Two half shells enclose a robot's forearm; you design one, and a matching half meets it in the arm's middle plane. It goes in front on the left arm and, turned half round, behind on the right: 120 a year.

Measure from the elbow axis and the arm's centre line, arm hanging.

- Inside: a 6 mm plate, 42 wide, with an M3 thread in its edge 11 above the axis; a servo reaching 33.5 outboard; a bearing ring 46 in diameter, ending 21.5 inboard; the servo's 3 mm lead, which comes in from the upper arm close beside that ring.
- Inboard: the upper arm's round cheek, radius 32, its face 21.7 from the centre line.
- Above: soft foam from 37 up.
- Below: a ring at -98, with an oval mouth 68.4 x 62.8, 4.8 deep.

The elbow bends from 0 to 90°. Hard faces that close on each other under the cheek need 25 mm between them.

The shape is sculpted, with a step, a screw well and a cuff inside. Sintered PA12 makes it without a tool, with a 2.4 mm wall, and it is then filled and painted.

The top is rounded about the elbow axis at 35 mm, so it passes 2 mm under the foam at every angle. Inboard, the shell is cut back to 20.9 mm from the centre line, which clears the cheek's face by 0.8. That cut ends in a ledge 58 below the axis, 26 mm from the cheek's rim. A 60 mm opening, half of it in this shell, clears the bearing ring by 7 mm all round, which leaves room for the servo's lead.

One M3 screw draws the shell onto the plate's edge through a 4 mm floor, at the bottom of an 8 mm well that hides its head. At the foot a cuff 4.5 mm long slips into the ring's mouth, which holds both halves together without a second screw.

CAD program (CadQuery, mm):

```python
"""Forearm shell A, drawn in its place on the robot's left arm: the elbow axis lies at z = 1010 and the arm's centre line at x = 245.5. Front is -y, outboard is +x."""

import math
import cadquery as cq


def oval(z, half, depth, n=2.2, x=0):
    """A row that is alike in front and behind."""
    return (z, x, half, -depth, depth, 0, n, n, 0)


ELBOW_Z = 1010
ARM_X = 245.5
PRINTED_WALL = 2.4
SEAM = 0.4
BOND = 0.1
FAR = 700
FOREARM = (oval(800, 25, 25, 2, ARM_X), oval(850, 32, 31, 2.1, ARM_X), oval(906, 37, 34, 2.3, ARM_X), oval(970, 40, 35, 2.7, ARM_X), oval(ELBOW_Z, 40, 35, 3.2, ARM_X))
HUB_WALL = 4
FINGER_GAP = 25  # ISO 13854
CHEEK_X = 223.8
CHEEK_R = 32
LEDGE_X, LEDGE_DROP = CHEEK_X + 2 * SEAM, CHEEK_R + 1 + FINGER_GAP
RING_Z, RING_H, RING_MOUTH, CUFF = 906, 12, (34.2, 31.4, 2.3), 4.5
ELBOW_SCREW_UP = 11
SCREW_WELL = 8
CARRIER_W = 42
CLEAR = {3: 3.4, 4: 4.5, 5: 5.5, 6: 6.6, 8: 9}


def running(steps):
    """The distance covered before the first step and after each one."""
    run = [0]
    for step in steps:
        run.append(run[-1] + step)
    return run


def step_at(run, distance):
    """The number of the step that a distance falls in."""
    return sum(r <= distance for r in run) - 1


def row_at(rows, share):
    """The row at a share of the way up the outline, on a curve through the rows that never overshoots them."""
    steps = [math.hypot(b[0] - a[0], max(abs(v - u) for u, v in zip(a[2:4], b[2:4]))) for a, b in zip(rows, rows[1:])]
    rates = [[(v - u) / h for u, v in zip(a, b)] for a, b, h in zip(rows, rows[1:], steps)]
    slopes = [rates[0], *([2 * p * q / (p + q) if p * q > 0 else 0 for p, q in zip(a, b)] for a, b in zip(rates, rates[1:])), rates[-1]]
    run = running(steps)
    k = min(max(step_at(run, share * run[-1]), 0), len(steps) - 1)
    h, t = steps[k], (share * run[-1] - run[k]) / steps[k]
    return [(1 + 2 * t) * (1 - t) ** 2 * a + t * (1 - t) ** 2 * h * p + t * t * (3 - 2 * t) * b + t * t * (t - 1) * h * q for a, b, p, q in zip(rows[k], rows[k + 1], slopes[k], slopes[k + 1])]


def ring(row, count=16):
    """Evenly spaced points round a row, count to a side."""
    z, x, half, front, back, mid, n_front, n_back, taper = row
    fine = []
    for k in range(401):
        turn = -math.pi / 2 * math.cos(k * math.pi / 400)
        v, rear = math.sin(turn), turn > 0
        width = abs(math.cos(turn)) ** (2 / (n_back if rear else n_front)) * (1 - rear * taper * (math.hypot(v, 0.2) - 0.2))
        fine.append(complex(half * width, mid + v * (back - mid if rear else mid - front)))
    run = running(abs(b - a) for a, b in zip(fine, fine[1:]))
    side = []
    for k in range(count):
        s = run[-1] * (k + 0.5) / count
        i = step_at(run, s)
        side.append(fine[i] + (fine[i + 1] - fine[i]) * (s - run[i]) / (run[i + 1] - run[i]))
    return [cq.Vector(x - p.real, p.imag, z) for p in side[::-1]] + [cq.Vector(x + p.real, p.imag, z) for p in side]


def hoop(points):
    return cq.Wire.assembleEdges([cq.Edge.makeSpline(points, periodic=True, parameters=list(range(len(points) + 1)))])


def limb(rows, depth=0, count=10, levels=30):
    """The solid that lies depth under the outside of an arm's link, whose last row is closed by a ball about its hinge."""
    rows = [oval(z, half - depth, back - depth, n, x) for z, x, half, _, back, _, n, _, _ in rows]
    z, x, half, _, radius, _, n, _, _ = rows[-1]
    turns = [math.radians(a) for a in (15, 30, 45, 58, 70, 80, 86)]
    rows += [oval(z + radius * math.sin(t), half * math.cos(t) ** (2 / n), radius * math.cos(t), n, x) for t in turns]
    return cq.Workplane(obj=cq.Solid.makeLoft([hoop(ring(row_at(rows, k / levels), count)) for k in range(levels + 1)]))


def above(z):
    """All the room above a height."""
    return cq.Workplane("XY", origin=(0, 0, z)).box(2 * FAR, 2 * FAR, FAR, centered=(True, True, False))


def cheek_relief(more=0):
    """What the cheek of the elbow housing sweeps on the inner side of the forearm, and a finger's room beyond it."""
    return cq.Workplane("XY", origin=(LEDGE_X + more - FAR, 0, ELBOW_Z - LEDGE_DROP - more)).box(
        FAR, 120, 60 + LEDGE_DROP + more, centered=(False, True, False)
    )


def mouth(z, height, less):
    """A plug in the mouth of the forearm ring, smaller by less all round."""
    half, depth, n = RING_MOUTH
    face = cq.Face.makeFromWires(hoop(ring(oval(z, half - less, depth - less, n, ARM_X))))
    return cq.Workplane(obj=cq.Solid.extrudeLinear(face, cq.Vector(0, 0, height)))


def screw(y):
    """The front elbow screw's workplane, facing forward at a distance y in front of the arm's centre."""
    return cq.Workplane("XZ", origin=(ARM_X, -y, ELBOW_Z + ELBOW_SCREW_UP))


def forearm():
    foot = RING_Z + RING_H / 2
    hollow = (
        limb(FOREARM, PRINTED_WALL)
        .intersect(above(foot + PRINTED_WALL))
        .cut(cheek_relief(PRINTED_WALL))
        .cut(screw(CARRIER_W / 2).circle(SCREW_WELL / 2 + 2).extrude(FAR))
    )
    arm = limb(FOREARM).intersect(above(foot)).cut(cheek_relief()).cut(hollow)
    # Cuff that the forearm ring holds together
    arm = (
        arm.union(mouth(foot, -CUFF, SEAM / 2))
        .cut(mouth(foot, -CUFF, 2))
        .cut(mouth(foot, CUFF, 2))
    )
    seat = CARRIER_W / 2 + HUB_WALL
    return (
        arm.cut(screw(seat).circle(SCREW_WELL / 2).extrude(FAR))
        .cut(screw(seat).circle(CLEAR[3] / 2).extrude(-HUB_WALL))
        .cut(cq.Workplane("YZ", origin=(CHEEK_X, 0, ELBOW_Z)).circle(CHEEK_R - 2).extrude(4))
    )


whole = forearm()
front = cq.Workplane("XZ", origin=(0, -BOND, ELBOW_Z)).rect(2 * FAR, 2 * FAR).extrude(FAR)

result = whole.intersect(front)
```
